A toy car that drifts is corrected from below with a small screwdriver, which turns this part. It sits in a 5.4 mm hole that opens 3.1 mm below the floor's top face, the datum. An O-ring of 5 x 1 mm lies round it in a seat 6.8 mm wide and 1.3 mm deep, and should hold any setting by friction. Above the floor, 2.5 mm behind the hole's axis, the two legs of a centring spring pass at heights of 4.4 and 8.6 mm. A round 3.07 mm thick would just touch them if they were straight, but each bows in by 0.2 mm. The part must shift them 0.4 mm to either side, against about 2 N. Two fixed posts of 3 mm, 1.5 mm high, stand 6 mm from the axis, 40° to each side of straight ahead, as stops. A plate at 10.4 mm closes the space. The spring goes on after this part, from above, and then the plate. 50,000 a year.

A crank does it: stem in the hole, peg between the legs. With the peg 2.5 mm off the axis, 10° of turn shifts it by 2.5 x sin 10° = 0.43 mm. A tail 3 mm wide, pointing the other way, meets the posts at just that angle.

The stem is 5.2 mm, so the gap at the ring is 0.8 mm for a cord of 1 mm, a squeeze of 20%. The spring's 2 N on the peg asks about 5 N mm of friction; that is to be tested. The stem's end has a rounded 20° lead-in, 0.8 mm long, so it enters the ring without cutting it. A 1 mm slot there takes the driver.

The peg is about 2.8 mm thick at its root and tapers with its draft, so the bowed legs lie on it or within a few hundredths of a millimetre; that fit is to be tested. Its conical tip parts them. It reaches the plate, at 10.4 mm, which keeps the lever from lifting and from rocking on its disc's edge; the loose stem and the soft ring don't stop that. With 0.2 mm of play under the plate, the peg would give way at the upper leg by 0.2 x 8.6 / 4.2 = 0.4 mm, as much as the whole trim. So the peg's length is fitted in the mould until it just touches the plate; 0.05 mm of play would leave 0.1 mm. An 8.4 mm disc rests on the floor.

Acetal turns smoothly and moulds all this in two halves; a core from above hollows the disc, and the driver's slot thins the stem.

The part in FreeCAD (millimetres):

```python
"""Trim lever. Its stem turns in an O-ring in the floor and has a slot for a driver; its tail lies between two stops, and the plate above keeps its peg down. The origin is on the floor."""

import FreeCAD as App
import Part
from FreeCAD import Vector
from math import radians, sin, tan

DRAFT = 0.6
BELLY_Z = 20
FLOOR = 1.6
FLOOR_Z = BELLY_Z + FLOOR
PLATE_Z = 32
SPRING_AT = (-11, -15)
SPRING_WIRE = 0.7
SPRING_R = 2.8
SPRING_CROSS = 16
SPRING_BOW = 0.2  # each loaded leg bows so far inward, onto the peg; spring_gap takes it as straight
TRIM_X, TRIM_ARM, TRIM_D, TRIM_LOW = 3.5, 2.5, 5.2, 18.5
TRIM_TAIL = 6
TRIM_STOP_D = 3
TRIM_H = 1.5
RING_LEAD = 20
STEM_LEAD_H = 0.8
RING_EDGE_R = 0.2
DOWN, UP = Vector(0, 0, -1), Vector(0, 0, 1)

SPRING_X = SPRING_AT[0] + SPRING_R / sin(radians(SPRING_CROSS))  # where the legs cross


def block(x, y, z):
    """A box between pairs of limits. It rises from the first z to the second."""
    return Part.makeBox(x[1] - x[0], y[1] - y[0], z[1] - z[0], Vector(x[0], y[0], z[0]))


def post(at, d, z, draft=DRAFT):
    """A round boss, or a cored hole, from the first z to the second."""
    high = abs(z[1] - z[0])
    return Part.makeCone(d / 2, d / 2 - high * tan(radians(draft)), high, Vector(*at, z[0]), UP if z[1] > z[0] else DOWN)


def spring_gap(x):
    """How far each leg of the centring spring lies from a point between them."""
    return (x - SPRING_X) * sin(radians(SPRING_CROSS)) - SPRING_WIRE / 2


low = TRIM_LOW - FLOOR_Z
lead = [(TRIM_D / 2 - STEM_LEAD_H * tan(radians(RING_LEAD)), low), (TRIM_D / 2, low + STEM_LEAD_H)]

stem = Part.makeCone(lead[0][0], lead[1][0], STEM_LEAD_H, Vector(0, 0, low))
stem = stem.fuse([
    Part.makeCylinder(TRIM_D / 2, -lead[1][1], Vector(0, 0, lead[1][1])),
    Part.makeCylinder(4.2, TRIM_H),
]).removeSplitter()
# the two edges of the lead-in are rounded for the O-ring
lead_edges = [e for e in stem.Edges if isinstance(e.Curve, Part.Circle) and any(abs(e.CenterOfMass.z - z) < 1e-4 for r, z in lead)]
stem = stem.makeFillet(RING_EDGE_R, lead_edges)

tail = block((-TRIM_TAIL, 0), (-TRIM_STOP_D / 2, TRIM_STOP_D / 2), (0, TRIM_H))
tail_end = Part.makeCylinder(TRIM_STOP_D / 2, TRIM_H, Vector(-TRIM_TAIL, 0, 0))

peg_d, top = 2 * (spring_gap(TRIM_X + TRIM_ARM) - SPRING_BOW) + 0.1, PLATE_Z - FLOOR_Z  # the peg touches the plate, or the lever would rock
peg = post((TRIM_ARM, 0), peg_d, (TRIM_H, top - 1))
peg_tip = post((TRIM_ARM, 0), peg_d - 0.2, (top - 1, top), 40)  # its cone leads the spring's legs on

driver_slot = block((-1.7, 1.7), (-0.5, 0.5), (low, low + 2))
core = post((-0.4, 0), 2, (TRIM_H, low + 2.9))

lever = stem.fuse([tail, tail_end, peg, peg_tip]).removeSplitter()
result = lever.cut([driver_slot, core]).removeSplitter()
Part.show(result)
```
